A small hydraulic cylinder tilts a hook on a die cart, and this piece anchors its rear eye to the top of a square steel beam. The eye is 16 mm wide on a 12 mm pin, which lies across the cart, 36 mm above the beam's top and over its middle; the beam offers a flat 38 mm to either side of that middle, with an 8 mm wall that can be tapped. The cylinder points forward, between 12 degrees down and 2 degrees up, its 40 mm barrel starts 24 mm ahead of the pin, and it pushes or pulls with up to 4.8 kN. Yearly need: 40.

With the pin 36 mm up, the cylinder tries to tip the foot over, so the sole matters most. It reaches 38 mm behind the pin, to the end of the beam's flat, and 18 mm ahead, where it stays clear of the barrel.

Four M8 screws sit 27 mm behind and 7 mm ahead of the pin. Whichever edge the foot tips about, one pair is 45 mm away and the other 11 mm. The worst screw then takes about 0.45 of the cylinder's force, 2.2 kN, which a thread in the 8 mm wall holds. They stand 34 mm to each side, so their heads clear the ears and the sole becomes 90 mm wide.

The ears are 16.5 mm thick with a 17 mm slot between them for the eye. I mill the whole shape from S355 flat bar in one set-up and then ream the pin's hole through both ears. At 40 a year that is simpler than welding ears on and straightening them.

The model, in CadQuery:

```python
"""Cylinder foot. The origin is the middle of the pin, 36 above the beam's top; x runs forward, y along the pin and z up."""

import cadquery as cq

FORK_GAP = 17
FOOT_PIVOT, FOOT_W, FOOT_SOLE, FOOT_EAR = (1016, 36), 50, 10, 18
FOOT_HEEL, FOOT_SOLE_W, FOOT_SCREWS = -38, 90, [(x, y) for x in (-27, 7) for y in (-34, 34)]
FOOT_TOP, FOOT_ROUND = 14, 12
PIN_D = 12
CLEAR = {3: 3.4, 4: 4.5, 5: 5.5, 6: 6.6, 8: 9, 10: 11, 12: 13.5, 16: 17.5, 20: 22}
LEAD_IN = 0.5

sole = (-FOOT_PIVOT[1], FOOT_SOLE - FOOT_PIVOT[1])
ear_height = FOOT_TOP - sole[1]

plate = (
    cq.Workplane("XY", origin=(FOOT_HEEL, 0, sole[0]))
    .box(FOOT_EAR - FOOT_HEEL, FOOT_SOLE_W, FOOT_SOLE, centered=(False, True, False))
    .faces(">Z")
    .workplane(origin=(0, 0, 0))
    .pushPoints(FOOT_SCREWS)
    .hole(CLEAR[8])
)

# A reamed or bored hole with a lead-in at each open end.
ears = (
    cq.Workplane("XY", origin=(0, 0, sole[1]))
    .box(2 * FOOT_EAR, FOOT_W, ear_height, centered=(True, True, False))
    .faces(">Y")
    .workplane(origin=(0, 0, 0))
    .hole(PIN_D)
    .faces("<Y or >Y")
    .edges("%CIRCLE")
    .chamfer(LEAD_IN)
    .edges("|Y and >Z")
    .fillet(FOOT_ROUND)
)

fork = cq.Workplane("XY", origin=(0, 0, sole[1])).box(
    2 * FOOT_EAR, FORK_GAP, ear_height, centered=(True, True, False)
)

result = plate.union(ears.cut(fork))
```
